The wheel centre of a robot vacuum joins a soft tyre to a steel axle and helps keep dirt from the axle's bearing. Distances run outward from the gearbox face.
- Axle: straight knurl, 3.6 mm nominal and 3.72 mm over its crests, from 6.7 mm to its end at 16.2 mm.
- Tyre: 70 mm across, 18 mm wide, centred at 10.5 mm, moulded onto this piece.
- Felt washer: 12 mm across, 3 mm thick, bears on the end of a gearbox boss, 10.8 mm across, at 3.8 mm and needs 0.3 mm of squeeze.
- A ring on the gearbox, 8.3 to 9.4 mm in radius, reaches out to 3.8 mm.
- At the tread: 15 N up, 15 N sideways; 0.91 N m at stall.
- A repair shop must be able to take the wheel off the axle.
- Hair, dust, damp. 600,000 a year.

Torque goes from a 3.6 mm knurl to a soft tyre, so each joint gets its own grip. The axle presses into a 3.55 mm seat 9.7 mm long. On the rim, twelve keys 1.25 mm high lock the tyre: 0.91 N m at 28.8 mm radius is 32 N, or under 3 N a key.

ABS, injection moulded, is rigid enough with 2 mm walls. The 56 mm rim is parted at its middle and drafted both ways. The outer side is cored out, with eight 1.3 mm ribs from boss to rim against the side load.

Toward the gearbox, the well's floor lies at 6.5 mm, which squeezes the felt from 3 to 2.7 mm. A ring of 7.5 mm radius stands round the felt, inside the gearbox's ring, so dirt must turn twice.

The boss closes over the axle's end, which stops the hub at the right depth. A 2 mm vent there lets a punch drive the axle out.

The part in CadQuery (millimetres):

```python
"""Hub. Z = 0 is the gearbox face, and outward is minus Z."""

import math
import cadquery as cq

WALL = 1.6
RIB = 1.0
INSIDE_R = 0.5
DRAFT = 1
RIB_DRAFT = 0.6
LEAD_IN = 0.3
AXLE_L = 32
AXLE_TOP = 15.8
AXLE_END = AXLE_TOP - AXLE_L
HUB_SEAT = 3.55
SNOUT_END = -3.8
FELT_T = 3
FELT_SQUEEZE = 0.3
WHEEL_MID = -10.5
HUB_D, HUB_W, HUB_WALL = 56, 17, 2
HUB_FACE, HUB_BACK = WHEEL_MID + HUB_W / 2, WHEEL_MID - HUB_W / 2
HUB_WELL_R, HUB_RING, HUB_BOSS_R = 10.3, (6.4, 7.5), 4  # labyrinth round the felt
HUB_WELL = SNOUT_END - FELT_T + FELT_SQUEEZE
HUB_BOSS_END, HUB_VENT = AXLE_END - WALL, 2  # the hub stops on the axle's end; a punch through the vent takes it off
HUB_RIBS, HUB_KEYS, KEY_W, KEY_H, KEY_L = 8, 12, 2, 1.4, 5  # ribs, and keys that lock the tyre


def turned(profile):
    """A profile (r, z) revolved about the upright axis."""
    return cq.Workplane("XZ").polyline(profile).close().revolve(360, (0, 0), (0, 1))


def lean(height, draft=DRAFT):
    """How far a drafted wall leans over a height."""
    return abs(height) * math.tan(math.radians(draft))


def hub_rim():
    """The hub's outside, with the keys that lock the tyre."""
    r = HUB_D / 2
    rim = turned([(0, HUB_FACE), (r, HUB_FACE), (r + lean(HUB_W / 2), WHEEL_MID), (r, HUB_BACK), (0, HUB_BACK)])
    keys = (
        cq.Workplane("XY", origin=(0, 0, WHEEL_MID))
        .polarArray(r, 0, 360, HUB_KEYS)
        .rect(2 * KEY_H, KEY_W)
        .extrude(KEY_L / 2, both=True, taper=2 * DRAFT)
    )
    return rim.union(keys)


rim_r, web, floor = HUB_D / 2 - HUB_WALL, HUB_FACE - HUB_WALL, HUB_WELL - HUB_WALL
step_r, ring_top = HUB_WELL_R + HUB_WALL, HUB_FACE - 0.2

# Cored and ribbed from the back
mouth = [(HUB_BOSS_R - lean(HUB_BOSS_END - floor), HUB_BOSS_END), (0, HUB_BOSS_END), (0, HUB_BACK), (rim_r + lean(HUB_BACK - web), HUB_BACK)]
corners = [(rim_r, web), (step_r + 0.2, web), (step_r, floor), (HUB_BOSS_R, floor)]
core = (
    turned(mouth + corners)
    .edges("%CIRCLE")
    .filter(lambda e: e.Center().z > floor - 1)
    .fillet(INSIDE_R)
)
rib_start, rib_end = HUB_BOSS_R - 1, rim_r + 0.8
ribs = (
    cq.Workplane("XY", origin=(0, 0, web))
    .polarArray((rib_start + rib_end) / 2, 0, 360, HUB_RIBS)
    .rect(rib_end - rib_start, RIB + 0.3)
    .extrude(HUB_BOSS_END - web, taper=RIB_DRAFT)
)
well = turned([
    (0, HUB_FACE), (HUB_WELL_R + 0.1, HUB_FACE), (HUB_WELL_R, HUB_WELL), (HUB_RING[1] + 0.1, HUB_WELL), (HUB_RING[1], ring_top),
    (HUB_RING[0], ring_top), (HUB_RING[0] - 0.1, HUB_WELL), (0, HUB_WELL),
])

# Seat for the axle's knurl, and its vent
seat_r, vent_r = HUB_SEAT / 2, HUB_VENT / 2
seat = turned([
    (0, HUB_WELL), (seat_r + LEAD_IN, HUB_WELL), (seat_r, HUB_WELL - LEAD_IN), (seat_r, AXLE_END),
    (vent_r, AXLE_END), (vent_r + lean(AXLE_END - HUB_BOSS_END), HUB_BOSS_END), (0, HUB_BOSS_END),
])

result = hub_rim().cut(core).union(ribs).cut(well).cut(seat)
```
